Airtight box round the dust bag of a vacuum dock. Datum: middle of the dock's footprint, on the floor; y to the back.

- Bag: 115 × 112 mm, 165 high, middle near (91, 13); air leaves through its whole skin. It stands on a separate grille, top at z = 49, whose feet rest on this part's floor.
- Below: an air box with its top at z = 28, a 56 mm suction opening at (91, 12), and screw bosses 30 to each side in x and 34 in y.
- Above: the dock's deck, underside at z = 220, screws at (48, −66), (132, −66), (48, 85.5) and (122, 85.5). Foam of 2 mm seals both joints.
- Front: a 36.2 mm inlet pipe at x = 91, z = 184, and a switch with a 4.9 neck at x = 113, z = 162.
- The bag's collar rests with its foot at z = 156 and its face at y = −48.6, where it squeezes a 4 mm foam ring against the front wall and so seals the inlet. Two rails from the deck guide it; their ends, at x = 91 ± 35 and z = 151, with their backs at y = −47.6, must not be pushed back.
- Motor filter: 77 across, 8 thick, over the opening.
- 26 kPa of vacuum, V0, 60,000 a year.

The vacuum pulls each side wall inward with about 0.026 × 130 × 187 = 630 N. The box, 134 × 132 mm outside, therefore has corners of radius 30, which shorten the flat walls to about 74 mm. Walls are 2.2 mm of ABS V0. How far they bow is to be tested.

A bag sucked flat against a wall would lose that part of its skin. Nine upright ribs, about 4 mm proud and up to z = 150, keep it off three walls. Above them the bag's top 64 mm can still lie on the walls, so the ribs must go on up to z = 214. Draft thins each rib from 3.6 mm at its foot to 1.1 at z = 150; the foot must therefore grow to 5 mm, which leaves 1.2 at z = 214. Sink marks outside, behind the thicker feet, are hidden in the dock.

The floor has a 56 mm opening with a cross of bars, and a ring that holds the filter. Feet carry the screws to the air box. Floor and top edge stop 1.4 mm short of their neighbours, which squeezes the 2 mm foam by 0.6.

At the front, two ribs carry the collar's foot, and two more are notched to hold the rails' ends. The box is moulded upright, with one slide for the inlet and the switch's hole.

CAD program (FreeCAD, mm):

```python
"""Bag chamber."""

import math
import FreeCAD as App
import Part
from FreeCAD import Vector

DRAFT = 0.6
LEAN = math.tan(math.radians(DRAFT))
WALL = 2
COVE = WALL / 2
SIDES = (1, -1)                                    # toward +x, toward -x
BOSS, PILOT, CLEAR = 5.8, 2.3, 3.2                 # for 2.9 thread-forming screws
LEAD_IN = 0.3
DOCK_DECK = 220
BAG_INLET = (91, 184)
CHAMBER, CHAMBER_R, AIR_BOX_TOP = (24, 158, -54, 78), 30, 28
CHAMBER_MID = ((CHAMBER[0] + CHAMBER[1]) / 2, (CHAMBER[2] + CHAMBER[3]) / 2)
COLLAR_Y = CHAMBER[2] + 5.4
COLLAR_FOOT = BAG_INLET[1] - 28
RAIL_X, TENON_Y, TENON_FOOT = (26, 33.3, 36.4), COLLAR_Y + 1, COLLAR_FOOT - 5           # a collar rail's lip, slot and outside; the back and the end of its tenon
CHAMBER_SCREWS = [(CHAMBER_MID[0] + x, CHAMBER_MID[1] + y) for x in (-30, 30) for y in (-34, 34)]
DECK_SCREWS = ((48, -66), (132, -66), (48, 85.5), (122, 85.5))
BAG_SWITCH = (113, 162)


def poly(corners, z):
    """A wire at height z through corners (x, y) or (x, y, radius)."""
    points = [Vector(x, y, z) for x, y, *_ in corners]
    bends = []
    for i, (x, y, *radius) in enumerate(corners):
        corner = points[i]
        if not radius or not radius[0]:
            bends.append([corner])
            continue
        r = radius[0]
        back = (points[i - 1] - corner).normalize()
        ahead = (points[(i + 1) % len(points)] - corner).normalize()
        half = back.getAngle(ahead) / 2
        reach = r / math.tan(half)
        middle = corner + (back + ahead).normalize() * (r / math.sin(half) - r)
        bends.append([corner + back * reach, middle, corner + ahead * reach])
    edges = []
    for i, bend in enumerate(bends):
        edges.append(Part.LineSegment(bends[i - 1][-1], bend[0]).toShape())
        if len(bend) == 3:
            edges.append(Part.Arc(*bend).toShape())
    return Part.Wire(edges)


def rect(x0, x1, y0, y1, r=0):
    return [(x0, y0, r), (x1, y0, r), (x1, y1, r), (x0, y1, r)]


def oblong(x, y, w, h):
    return rect(x - w / 2, x + w / 2, y - h / 2, y + h / 2)


def link(a, b, r, z):
    """Two circles and the tangents between them."""
    a, b = Vector(a[0], a[1], z), Vector(b[0], b[1], z)
    way = (b - a).normalize() * r
    side = Vector(-way.y, way.x, 0)
    return Part.Wire([
        Part.Arc(a + side, a - way, a - side).toShape(),
        Part.LineSegment(a - side, b - side).toShape(),
        Part.Arc(b - side, b + way, b + side).toShape(),
        Part.LineSegment(b + side, a + side).toShape(),
    ])


def flip(side, corners):
    return [(side * x, *rest) for x, *rest in corners]


def prism(corners, start, inset, end):
    """A solid from the corners at start to the inset ones at end."""
    return Part.makeLoft([poly(corners, start), poly(inset, end)], True, True)


def bosses(places, d, start, end):
    """Round bosses, d across at their free end."""
    height = abs(end - start)
    return [Part.makeCone(d / 2 + LEAN * height, d / 2, height, Vector(x, y, start), Vector(0, 0, end - start)) for x, y in places]


def pilots(places, d, mouth, end):
    """Cored holes for thread-forming screws, d across halfway along the screw's grip, with a lead-in at their mouth."""
    r, depth, down = d / 2 + LEAN * 1.5 * d, mouth - end, Vector(0, 0, -1)
    cores = []
    for x, y in places:
        cores.append(Part.makeCone(r, r - LEAN * depth, depth, Vector(x, y, mouth), down))
        cores.append(Part.makeCone(r + LEAD_IN, r - 0.1, LEAD_IN + 0.1, Vector(x, y, mouth), down))
    return cores


def chamber_outline(margin):
    x0, x1, y0, y1 = CHAMBER
    return rect(x0 - margin, x1 + margin, y0 - margin, y1 + margin, CHAMBER_R + margin)


CHAMBER_RIB_TOP = 150
CHAMBER_FLOOR = AIR_BOX_TOP + 1.4
CHAMBER_TOP = DOCK_DECK - 1.4


def chamber_front(z):
    return CHAMBER[2] + (CHAMBER_TOP - z) * LEAN


def chamber_prism(margin, end):
    """The chamber's outline with a margin, narrowing from its top down to end."""
    return prism(chamber_outline(margin), CHAMBER_TOP, chamber_outline(margin - LEAN * (CHAMBER_TOP - end)), end)


inside, ear = CHAMBER_FLOOR + WALL, CHAMBER_TOP - WALL
mid_x, mid_y = CHAMBER_MID

part = chamber_prism(0, CHAMBER_FLOOR)
flange = [poly(chamber_outline(4), ear)]
flange += [link((x, y), (x + (mid_x - x) * 0.2, y + (mid_y - y) * 0.2), 4, ear) for x, y in DECK_SCREWS]
part = part.multiFuse([Part.Face(w).extrude(Vector(0, 0, CHAMBER_TOP - ear)) for w in flange]).removeSplitter()
room = chamber_prism(-2.2, inside)
room = room.makeFillet(COVE, [e for e in room.Edges if abs(e.CenterOfMass.z - inside) < 0.01])
part = part.cut(room)
part = part.multiFuse(bosses(DECK_SCREWS, BOSS, CHAMBER_TOP, DOCK_DECK) + bosses(DECK_SCREWS, BOSS, ear, ear - 6)).removeSplitter()
part = part.cut(pilots(DECK_SCREWS, PILOT, DOCK_DECK, ear - 6))

# Floor: a grating under the motor filter, and feet for the screws, which are reached through the box's open top
centre = Vector(mid_x, mid_y, inside)
ring = Part.makeCone(79 / 2, 79 / 2 - LEAN * 9.5, 9.5, centre).cut(Part.makeCone(76 / 2, 76 / 2 + LEAN * 9.5, 9.5, centre))
part = part.fuse(ring).removeSplitter()
part = part.makeFillet(0.7, [e for e in part.Edges if e.CenterOfMass.distanceToPoint(centre) < 0.01])
grating = Part.makeCylinder(56 / 2, WALL, Vector(mid_x, mid_y, CHAMBER_FLOOR)).cut([
    Part.makeBox(58, 2, WALL + 2, Vector(mid_x - 29, mid_y - 1, CHAMBER_FLOOR - 1)),
    Part.makeBox(2, 58, WALL + 2, Vector(mid_x - 1, mid_y - 29, CHAMBER_FLOOR - 1)),
])
part = part.cut(grating)
part = part.multiFuse(bosses([*CHAMBER_SCREWS, CHAMBER_MID], BOSS + 1, CHAMBER_FLOOR, AIR_BOX_TOP)).removeSplitter()       # the middle one takes the gate
holes = [Part.makeCylinder(CLEAR / 2, inside - AIR_BOX_TOP, Vector(x, y, AIR_BOX_TOP)) for x, y in CHAMBER_SCREWS]
holes += [Part.makeCylinder(d / 2, 5, Vector(x, CHAMBER[2] - 1, z), Vector(0, 1, 0)) for (x, z), d in ((BAG_INLET, 36.8), (BAG_SWITCH, 5))]
part = part.cut(holes)

# Ribs hold the bag off the walls, so that its air can run down to the grille
x0, x1, y0, y1 = CHAMBER
within = chamber_prism(-1, inside)
slim = 2 * LEAN * (CHAMBER_RIB_TOP - inside)
ribs = []
for k in (-28, 0, 28):
    for x, y, w, h in ((x0 + 3, mid_y + k, 10, 3.6), (x1 - 3, mid_y + k, 10, 3.6), (mid_x + k, y1 - 3, 3.6, 10)):
        rib = prism(oblong(x, y, w, h), inside, oblong(x, y, w - slim, h - slim), CHAMBER_RIB_TOP)
        ribs.append(rib.common(within))
part = part.multiFuse(ribs).removeSplitter()

# The bag's collar stands on two stops, level with the inlet; two keepers are notched for the tenons of the deck's rails
face = chamber_front(inside) + WALL


def collar_rib(flank, inset):
    half = [(6 - inset, y0 + inset), (6 - inset, face - inset), (flank - inset, face - inset, COVE + inset), (flank - inset, y0 + 10.6 - inset)]
    return half + flip(-1, half)[::-1]


stop, keeper = (prism(collar_rib(flank, 0), inside, collar_rib(flank, LEAN * (COLLAR_FOOT - inside)), COLLAR_FOOT) for flank in (1.8, 2.3))
notch = Part.Face(poly([(y0, TENON_FOOT - 1), (TENON_Y + 0.05, TENON_FOOT - 1, 0.5), (TENON_Y + 0.05, COLLAR_FOOT - 1.5), (TENON_Y + 0.85, COLLAR_FOOT), (y0, COLLAR_FOOT)], -7)).extrude(Vector(0, 0, 14))
notch.Placement = App.Placement(Vector(0, 0, 0), App.Rotation(Vector(1, 1, 1), 120))       # x, y to y, z
keeper = keeper.cut(notch)
collar_ribs = [rib.translated(Vector(BAG_INLET[0] + s * x, 0, 0)).common(within) for rib, x in ((stop, 16), (keeper, RAIL_X[1] + 1.5)) for s in SIDES]
part = part.multiFuse(collar_ribs).removeSplitter()

result = part
Part.show(result)
```
